In this servo motor, neighbouring coils work in pairs. The link connects the finish of one coil to the start of the next.

- Two wire ends of 1.8 mm stand parallel to the motor's axis, at radius 72.75 mm and 30° apart. They are bent in from the inside and welded.
- The link lies flat in an insulating trough, radius 76.8 to 87.4 mm. The trough's inner wall, from 74.8 mm, has a slot 5.3 mm wide at each wire.
- A 0.5 mm film and further conductors lie flat on top.
- Current: 16.5 A continuous, 34 A peak.
- At least 4 mm to the next link, whose nearest wire is 12.6° away.
- Yearly need: 18,000.

A flat arc with two inward arms does this without a bend, and stays flat for the film above. I cut it from 1 mm copper sheet by laser, which spares a die, and deburr it so that no edge pierces the film.

The arc is 5 mm wide on a mean radius of 83 mm, inside the trough. At 16.5 A that is 3.3 A/mm², about half the density in the wire itself. Its ends stop just past the arms, some 10 mm short of the next link.

Each arm is 5 mm wide, so the 5.3 mm slot sets its angle. It ends in an open fork: the mouth is 4 mm wide to catch the wire and narrows to 2 mm at radius 72.75 mm. The wire then sits between two prongs and can be welded from above. Laser cutting holds about ±0.1 mm, so at the wire's own 1.8 mm some slots would be up to 0.1 mm too tight for it. At 2 mm, the wire has 0.1 to 0.3 mm of play.

CAD program (CadQuery, mm):

```python
"""Coil link."""

import math
import cadquery as cq

TEETH = 12
STATOR_SQUEEZE = 0.09  # each tooth, with its wire ends, is drawn so far inward, so that the teeth's joints and the housing's bore share the overlap of their shrink fit
TOOTH_ANGLE = 360 / TEETH
WIRE_D = 1.8
WIRE_AT = (72, 11)
BAR_R0 = 80.5
BAR_R1 = 85.5
BAR_T = 1
BAR_TAB_W = 5
FORK_TIP, FORK_SLOT, FORK_MOUTH = 69.8, WIRE_D + 0.2, 4  # laser cutting may take 0.1 of the slot's play


def polar(r, angle):
    return r * math.cos(math.radians(angle)), r * math.sin(math.radians(angle))


tabs = [0, TOOTH_ANGLE]

wire_r, middle = math.hypot(*WIRE_AT) - STATOR_SQUEEZE, (BAR_R0 + BAR_R1) / 2
fork = (
    cq.Workplane("XY")
    .moveTo(middle, BAR_TAB_W / 2)
    .lineTo(FORK_TIP, BAR_TAB_W / 2)
    .lineTo(FORK_TIP, FORK_MOUTH / 2)
    .lineTo(wire_r - 1, FORK_SLOT / 2)
    .lineTo(wire_r, FORK_SLOT / 2)
    .threePointArc((wire_r + FORK_SLOT / 2, 0), (wire_r, -FORK_SLOT / 2))
    .lineTo(wire_r - 1, -FORK_SLOT / 2)
    .lineTo(FORK_TIP, -FORK_MOUTH / 2)
    .lineTo(FORK_TIP, -BAR_TAB_W / 2)
    .lineTo(middle, -BAR_TAB_W / 2)
    .close()
    .extrude(BAR_T)
)

start, end = tabs[0] - 1, tabs[-1] + 1
bar = (
    cq.Workplane("XY")
    .moveTo(*polar(BAR_R0, start))
    .threePointArc(polar(BAR_R0, (start + end) / 2), polar(BAR_R0, end))
    .tangentArcPoint(polar(BAR_R1, end), relative=False)
    .threePointArc(polar(BAR_R1, (start + end) / 2), polar(BAR_R1, start))
    .tangentArcPoint(polar(BAR_R0, start), relative=False)
    .close()
    .extrude(BAR_T)
)
for angle in tabs:
    bar = bar.union(fork.rotate((0, 0, 0), (0, 0, 1), angle))

result = bar
```
